- Lets a weight swing in the front of a sealed speaker, driven by the air inside, to lift the bass. Tuned to about 85 to 100 Hz.
- Datum: the ledge it lies on, z to the front. All outlines are racetracks, with end centres 22 mm apart.
- Well 36.5 mm wide; opening in the ledge 30 wide.
- A clamp ring, 33.2 to 36 wide, stops 1.2 mm above the ledge.
- Steel weight: 13 wide, z 0 to -1, with two 2.5 mm holes.
- Swing: about 2.2 mm inward, 2.7 outward.
- Guard bars at z -4.5; grille at z 4.
- Pool water outside: at 1 m depth, 14 N inward.
- 50,000 a year.

It has to seal, spring and carry the weight at once, so I mould all that as one piece of EPDM, 50 Shore A, vulcanised on to the steel.

The edge is a bead 1.5 mm thick, which the ring squeezes to 1.2, or 20 %. Inside it runs a half roll, 5.5 wide and 0.85 thick. Its midline is 7.3 mm long over a span of 4.65. At 2.7 mm of swing it has to reach only 5.4, so it never pulls taut.

The roll arches to the front, because the back has to stay free for the inward swing. Its crest stands 1.25 mm from the grille at rest and rises nearly as far at full swing, so that is the place to watch on samples.

A skin 1 mm thick covers the weight's front. Rubber also wraps its edge, 1.5 beside and 0.8 behind, so the bond can't peel from a bare edge. That leaves 2.7 mm to the guard bars.

The model, in FreeCAD:

```python
"""Radiator diaphragm. Bead, half roll and skin of 50 Shore A, moulded round the weight's edge; the bead's back lies on z = 0"""

import math

import FreeCAD as App
import Part
from FreeCAD import Vector

RADIATOR_W = 36
RADIATOR_RUN = 22
RADIATOR_RIM, ROLL_W, ROLL_T, SKIN_T = 3, 5.5, 0.85, 1
BEAD_W = 2.5
BEAD_T = 1.5
WEIGHT_W = 13
WEIGHT_T = 1
WRAP_W, WRAP_T = 1.5, 0.8  # rubber beside and behind the weight's edge

rim = RADIATOR_W / 2 - RADIATOR_RIM
roll_x = rim - ROLL_W / 2
roll_r = ROLL_W / 2
inner_r = roll_r - ROLL_T
skin_dx = math.sqrt(roll_r**2 - SKIN_T**2)  # where the roll meets the skin's face


def at(x, z):
    return Vector(x, RADIATOR_RUN / 2, z)


# wrap round the weight's edge
wrap = Part.makePolygon([
    at(0, 0),
    at(WEIGHT_W / 2, 0),
    at(WEIGHT_W / 2, -WEIGHT_T),
    at(WEIGHT_W / 2 - WRAP_W, -WEIGHT_T),
    at(WEIGHT_W / 2 - WRAP_W, -WEIGHT_T - WRAP_T),
    at(WEIGHT_W / 2 + WRAP_W, -WEIGHT_T - WRAP_T),
    at(WEIGHT_W / 2 + WRAP_W, 0),
    at(roll_x - inner_r, 0),
])
# inside of the roll
roll_inside = Part.Arc(
    at(roll_x - inner_r, 0), at(roll_x, inner_r), at(roll_x + inner_r, 0)
).toShape()
# bead
bead = Part.makePolygon([
    at(roll_x + inner_r, 0),
    at(RADIATOR_W / 2, 0),
    at(RADIATOR_W / 2, BEAD_T),
    at(RADIATOR_W / 2 - BEAD_W, BEAD_T),
    at(RADIATOR_W / 2 - BEAD_W, SKIN_T),
    at(roll_x + skin_dx, SKIN_T),
])
# outside of the roll
roll_outside = Part.Arc(
    at(roll_x + skin_dx, SKIN_T), at(roll_x, roll_r), at(roll_x - skin_dx, SKIN_T)
).toShape()
skin = Part.makePolygon([at(roll_x - skin_dx, SKIN_T), at(0, SKIN_T), at(0, 0)])

section = Part.Face(Part.Wire(
    wrap.Edges + [roll_inside] + bead.Edges + [roll_outside] + skin.Edges
))

# one round end and one straight side, then the same turned half round
end = section.revolve(at(0, 0), Vector(0, 0, 1), 180)
side = section.extrude(Vector(0, -RADIATOR_RUN, 0))
half = end.fuse(side)
radiator = half.fuse(half.rotated(Vector(0, 0, 0), Vector(0, 0, 1), 180)).removeSplitter()

result = radiator
Part.show(result)
```
